- Upper arm of a vacuum wafer robot. In mm: X from the hub pad's face, Y left, Z up from the pad's lower edge.
- Hub pad: 81 x 24. M4 screws at Y ±30.25, Z 6 and 18. 3 mm dowels, kept in this part, at Y ±35, Z 12.
- Homing pin: vertical 9.5 through-hole at X 16, Y 12.
- Elbow axes: vertical, X 285, Y ±32.5.
- Bearings, 22 x 6: the lower from Z 17.5, gripped up to 70 °C; the upper from Z 71.5, its 25 flange on Z 76, sliding out upward.
- Bearing caps: three M3 screws on a 33 circle, one outward.
- Forearms: Z 29.5 to 65.5, 18.8 wide, tail 16, with a 13.5 round boss on the elbow axis down to Z 23.5; they swing 140° outward from folded and leave sideways, lifted 1.5.
- 10 mm shafts are pushed out from below.
- Loads: 41 N sideways per bearing, 10 N m at the pad.
- 300 a year.

Four bearing seats must line up with each other and with the pad, so I make the part in one piece and finish pad face and seats in one holding. It is milled from stress-relieved 6061 plate, roughed, released and then finished, since so much metal comes off.

Each elbow is a clevis: an 8 mm ear, a 44 mm opening and an 8 mm bridge. The 16 mm web between the elbows stands 24.5 mm from each axis, and the forearm's tail corner sweeps only 18.6 mm.

The lower seat is 21.963 to 21.976 mm, tight enough to grip when warm, with a 1.5 mm ledge under the ring and a 19.5 mm window for pushing out the shaft. The upper seat is 22.007 to 22.020 mm, so the bearing slides out upward.

The shank is 34.5 x 24 mm. It widens near the pad, because a straight side would leave 0.5 mm beside the homing hole.

The model, in CadQuery:

```python
"""Beam. Upper arm with its flange and double clevis, in one piece. The shop breaks its other edges too. Origin: underside, midway between the elbows."""

import math
import cadquery as cq

BEAM_LENGTH = 285  # flange face to the line of the elbows
BEAM_WIDTH = 34.5
BEAM_DEPTH = 24
NECK_LENGTH = 19  # the shank widens over this length behind the flange
NECK_ANGLE = 13
NECK_BLEND = 25
NECK_FILLET = 6
HEEL_CHAMFER = 11
HOMING_HOLE = 9.5
HOMING_AT = (16 - BEAM_LENGTH, 12)
FLANGE_WIDTH = 81
FLANGE_THICK = 8
BOLT_HOLE = 4.7
BOLT_PITCH = (60.5, 12)
PIN_D = 3
PIN_HOLE = PIN_D - 0.02  # reamed under size: the dowels are pressed in
FLANGE_PIN_PITCH = 70
ELBOW_PITCH = 65
HEAD_RADIUS = 21.5
EAR_THICK = 8
EAR_FILLET = 5.5
CLEVIS_GAP = 44
BRIDGE_THICK = 8
WEB_WIDTH = 16  # it runs through to the back of the head
ROOT_FILLET = 1
WINDOW_D = 19.5
LEDGE = 1.5  # under the lower bearing
LEAD_IN = 0.5
EDGE_BREAK = 0.3
CORNER = 0.5  # radius of the flange's corners
EAR_Z = BEAM_DEPTH - EAR_THICK
BRIDGE_Z = BEAM_DEPTH + CLEVIS_GAP
BRIDGE_TOP = BRIDGE_Z + BRIDGE_THICK
ELBOWS = [(0, ELBOW_PITCH / 2), (0, -ELBOW_PITCH / 2)]
CAP_SCREW_CIRCLE = 33
CAP_SCREW_COUNT = 3
BEARING_OD = 22
UPPER_SEAT_D = BEARING_OD + 0.015
LOWER_SEAT_D = BEARING_OD - 0.03
LOWER_BEARING_Z = EAR_Z + LEDGE
M3 = {"d": 3, "pitch": 0.5, "clear": 3.4, "insert": 3.65, "head": 5.5, "key": 2.5}
NECK_X = FLANGE_THICK - BEAM_LENGTH
HEAD_Y = ELBOW_PITCH / 2 + HEAD_RADIUS
BEAM_SIDE = [
    (-BEAM_LENGTH, -FLANGE_WIDTH / 2, CORNER),
    (NECK_X, -FLANGE_WIDTH / 2, CORNER),
    (NECK_X, -BEAM_WIDTH / 2 - NECK_LENGTH * math.tan(math.radians(NECK_ANGLE)), NECK_FILLET),
    (NECK_X + NECK_LENGTH, -BEAM_WIDTH / 2, NECK_BLEND),
    (-HEAD_RADIUS, -BEAM_WIDTH / 2, EAR_FILLET),
]
BEAM_OUTLINE = BEAM_SIDE + [(x, -y, r) for x, y, r in reversed(BEAM_SIDE)]
CAP_SCREW_ANGLES = [math.radians(90 + i * 360 / CAP_SCREW_COUNT) for i in range(CAP_SCREW_COUNT)]
CAP_SCREWS = [(CAP_SCREW_CIRCLE / 2 * math.cos(a), CAP_SCREW_CIRCLE / 2 * math.sin(a)) for a in CAP_SCREW_ANGLES]
BRIDGE_SCREWS = [(x, ey + math.copysign(1, ey) * y) for _, ey in ELBOWS for x, y in CAP_SCREWS]
FLANGE_BOLTS = [(y * BOLT_PITCH[0] / 2, (BEAM_DEPTH + z * BOLT_PITCH[1]) / 2) for y in (-1, 1) for z in (-1, 1)]
FLANGE_PINS = [(y * FLANGE_PIN_PITCH / 2, BEAM_DEPTH / 2) for y in (-1, 1)]


def rims(*places):
    """A filter for the round edges of each (diameter, height z)."""
    return lambda e: e.geomType() == "CIRCLE" and any(
        abs(2 * e.radius() - diameter) < 1e-3 and abs(e.Center().z - z) < 1e-3 for diameter, z in places
    )


# Flange, shank and ears, and the head that stands on the ears
ears = cq.Workplane("XY").slot2D(2 * HEAD_Y, 2 * HEAD_RADIUS, 90).extrude(BEAM_DEPTH)
head = (
    cq.Workplane("XY", origin=(0, 0, BEAM_DEPTH))
    .slot2D(2 * HEAD_Y, 2 * HEAD_RADIUS, 90)
    .extrude(BRIDGE_TOP - BEAM_DEPTH)
)
beam = (
    cq.Workplane("XY")
    .polyline([(x, y) for x, y, _ in BEAM_OUTLINE])
    .close()
    .extrude(BEAM_DEPTH)
    .union(ears)
)
for x, y, radius in BEAM_OUTLINE:
    beam = beam.edges(cq.selectors.NearestToPointSelector((x, y, BEAM_DEPTH / 2))).fillet(radius)
beam = beam.union(head)

# Clevis slots, and the steps under the ears
slots = (
    cq.Workplane("YZ")
    .pushPoints([(way * (WEB_WIDTH + HEAD_Y) / 2, BEAM_DEPTH + CLEVIS_GAP / 2) for way in (-1, 1)])
    .rect(HEAD_Y, CLEVIS_GAP)
    .extrude(2 * HEAD_RADIUS, both=True)
    .edges("|X")
    .fillet(ROOT_FILLET)
)
steps = (
    cq.Workplane("YZ")
    .pushPoints([(way * (BEAM_WIDTH + HEAD_Y) / 2, 0) for way in (-1, 1)])
    .rect(HEAD_Y, 2 * EAR_Z)
    .extrude(2 * HEAD_RADIUS, both=True)
)
beam = beam.cut(slots).cut(steps)
beam = beam.faces("<Z").edges(">X").chamfer(HEEL_CHAMFER)

# Broken edges round the bridge, and along the underside as far as the heel
beam = beam.faces(">Z").edges().chamfer(EDGE_BREAK)
beam = beam.faces("<Z").edges("not >X").chamfer(EDGE_BREAK)

# Bearing seats, in line through bridge and ear
beam = (
    beam.faces(">Z")
    .workplane(origin=(0, 0, 0))
    .pushPoints(ELBOWS)
    .cboreHole(WINDOW_D, LOWER_SEAT_D, BRIDGE_TOP - LOWER_BEARING_Z, BRIDGE_TOP)
    .pushPoints(ELBOWS)
    .circle(UPPER_SEAT_D / 2)
    .cutBlind(-BRIDGE_THICK)
    .edges()
    .filter(rims((LOWER_SEAT_D, BEAM_DEPTH), (UPPER_SEAT_D, BRIDGE_TOP)))
    .chamfer(LEAD_IN)
)

# Threads for the cap screws' inserts
beam = (
    beam.faces(">Z")
    .workplane(origin=(0, 0, 0))
    .pushPoints(BRIDGE_SCREWS)
    .hole(M3["insert"], BRIDGE_THICK)
    .edges()
    .filter(rims((M3["insert"], BRIDGE_TOP)))
    .chamfer(EDGE_BREAK)
)

# Hole for the homing pin
beam = (
    beam.faces(">Z")
    .workplane(origin=(0, 0, 0))
    .pushPoints([HOMING_AT])
    .hole(HOMING_HOLE)
    .edges()
    .filter(rims((HOMING_HOLE, 0), (HOMING_HOLE, BEAM_DEPTH), (WINDOW_D, EAR_Z)))
    .chamfer(EDGE_BREAK)
)

# Bolt and dowel holes of the flange
flange_holes = (
    cq.Workplane("YZ", origin=(-BEAM_LENGTH, 0, 0))
    .pushPoints(FLANGE_BOLTS)
    .circle(BOLT_HOLE / 2)
    .pushPoints(FLANGE_PINS)
    .circle(PIN_HOLE / 2)
    .extrude(FLANGE_THICK)
)
beam = beam.cut(flange_holes).faces("<X").edges("%CIRCLE").chamfer(EDGE_BREAK)

result = beam
```
